Each jaw of a toy gripper is a finger on two parallel links. One design must serve both sides, turned over; 40,000 a year.

Datum: the inner pivot, x to the tip, y away from the other jaw, z across the finger.
- Pivots: 2 mm steel pins at (0, 0) and (−2.5, 10.5), fixed in the links. The finger turns on them.
- The links' cheeks stand 17.2 mm apart.
- A glued pad, 22 × 16 × 1.5 mm, ends near the tip. Its gripping face must be at y = −16 there, so that the jaws meet.
- The pad's middle lies about 24 mm ahead of the inner pivot.
- Load: up to 7 N on the pad. Play in the pivots is expected to splay the jaws by about 1.1° under that load, yet the pads should then lie flat.
- It should match a clear, tinted robot and survive drops from a desk.

The finger works as a short bracket from two pins to an offset pad, so I give it a deep outline and hollow out its sides. It is moulded in tinted polycarbonate, which is clear and takes drops.

It is 16.4 mm wide, 0.4 mm clear of each cheek. Pockets from both sides leave a 1.6 mm web in the middle and 1.3 mm ribs across it. That gives stiffness with little thick plastic. It stays solid round the two pins, about 3.2 mm from the bore to the outside, and in the last 4 mm of the tip, which is up to about 3 mm thick; both are about twice the web, so slight sinks may show there. Being the same on both sides of its middle plane, the piece serves as either jaw. The pivot bores are 2.1 mm at the middle and open slightly outwards for the mould's pins.

The pad's seat is 22.4 mm long over its rounded ends and lies at y = −14.5 at the tip, which brings the pad's face to −16. The seat is tilted so that the tip leads by 1.1°. Unloaded, the tips touch first; under load the play is used up and the pads close flat.

Shallow panels in the back are formed by a slide in the mould.

The model, in CadQuery:

```python
"""Finger."""

import math
import cadquery as cq

DRAFT = 0.8
RIB = 1.3
LINK_OFFSET = (-2.5, 10.5)
FINGER_Z, FINGER_R, FINGER_L, PAD_FROM, PAD_Y, PAD_T, FINGER_PIN = 8.2, 4.3, 35.6, 13.2, -16, 1.5, 2
TOE_IN = 1.1  # degrees by which the pads' tips lead, since the pivots' play splays the fingers so far when they clamp
FINGER_RIBS = [-7, 0.3, 10]


def polar(radius, angle, centre=(0, 0)):
    return centre[0] + radius * math.cos(math.radians(angle)), centre[1] + radius * math.sin(math.radians(angle))


def bearing(a, b):
    return math.degrees(math.atan2(b[1] - a[1], b[0] - a[0]))


def belt(circles):
    """The taut outline round circles (x, y, r); r = 0 is a sharp corner."""
    turns = [2 * math.pi * k / 1440 + 0.001 for k in range(1440)]
    outermost = [max(circles, key=lambda c: c[0] * math.cos(t) + c[1] * math.sin(t) + c[2]) for t in turns]
    ring = [c for c, before in zip(outermost, outermost[-1:] + outermost) if c != before]
    ways = [bearing(a, b) - math.degrees(math.acos((a[2] - b[2]) / math.dist(a[:2], b[:2]))) for a, b in zip(ring, ring[1:] + ring[:1])]
    outline = cq.Workplane("XY").moveTo(*polar(ring[0][2], ways[-1], ring[0]))
    for k, (a, b) in enumerate(zip(ring, ring[1:] + ring[:1])):
        if a[2] > 0:
            middle = ways[k - 1] + (ways[k] - ways[k - 1]) % 360 / 2
            outline = outline.threePointArc(polar(a[2], middle, a), polar(a[2], ways[k], a))
        outline = outline.lineTo(*polar(b[2], ways[k], b))
    return outline.close()


def corners(points):
    return [(x, y, 0) for x, y in points]


def lean(depth, draft=DRAFT):
    return abs(depth) * math.tan(math.radians(draft))


FINGER_FACE = PAD_Y + PAD_T  # at the tip
FINGER_TIP = (FINGER_L - 0.9, FINGER_FACE + 0.9)
FINGER_HEEL = polar(FINGER_L - PAD_FROM - 1.8, 180 - TOE_IN, FINGER_TIP)
FINGER_CIRCLES = [(*LINK_OFFSET, FINGER_R), (0, 0, FINGER_R), (*FINGER_HEEL, 0.9), (*FINGER_TIP, 0.9)]
FINGER_BACK = bearing(FINGER_CIRCLES[3], LINK_OFFSET) - math.degrees(math.acos((0.9 - FINGER_R) / math.dist(FINGER_CIRCLES[3][:2], LINK_OFFSET)))
FINGER_PANELS, PANEL_DEPTH = [(3, 13.5), (15.5, 24.5), (26.5, 35)], 1.1


def finger_panel(x0, x1):
    """A shallow recess in the back, which opens towards +y."""
    x, y = polar(FINGER_R - PANEL_DEPTH, FINGER_BACK, LINK_OFFSET)
    sections = []
    for rise, more in ((0, 0), (2, 0.15)):
        # x runs to the tip, y runs down
        floor = cq.Plane(origin=(x, y + rise, 0), xDir=(*polar(1, FINGER_BACK - 90), 0), normal=(*polar(1, FINGER_BACK), 0))
        outline = (
            cq.Workplane(floor)
            .center((x0 + x1) / 2, -(FINGER_Z - 1.5 + 0.8) / 2)
            .rect(x1 - x0 + 2 * more, FINGER_Z - 1.5 - 0.8 + 2 * more)
            .val()
        )
        sections.append(outline.fillet2D(0.5, outline.Vertices()))
    return cq.Workplane(obj=cq.Solid.makeLoft(sections, True))


pockets = (
    cq.Sketch()
    .face(belt([(*LINK_OFFSET, FINGER_R - 2.2), (-0.5, 0, FINGER_R - 2), *corners([(PAD_FROM + 1.2, FINGER_HEEL[1] + 0.8), (FINGER_L - 4.2, FINGER_TIP[1] + 0.85)])]).val())
    .push([(0, y) for y in FINGER_RIBS])
    .rect(4 * FINGER_L, RIB, mode="s")
    .push([(0, 0), LINK_OFFSET])
    .circle(2.7, mode="s")
    .reset()
)
largest = sorted(pockets.faces().vals(), key=lambda face: face.Area())[-3:]

# The upper half, which is mirrored at the end
finger = belt(FINGER_CIRCLES).extrude(FINGER_Z, taper=0.55)
for pocket in largest:
    recess = cq.Workplane("XY").newObject([pocket.outerWire()]).toPending().extrude(FINGER_Z - 0.8, taper=DRAFT)
    finger = finger.cut(recess.mirror("XY").translate((0, 0, FINGER_Z)))
for panel in FINGER_PANELS:
    finger = finger.cut(finger_panel(*panel))

# Pivot holes, which widen towards the outside
pin_r = (FINGER_PIN + 0.1) / 2
pin = cq.Solid.makeCone(pin_r, pin_r + lean(FINGER_Z, 0.55), FINGER_Z)
for x, y in [(0, 0), LINK_OFFSET]:
    finger = finger.cut(cq.Workplane(obj=pin).translate((x, y, 0)))

result = finger.mirror("XY", union=True)
```
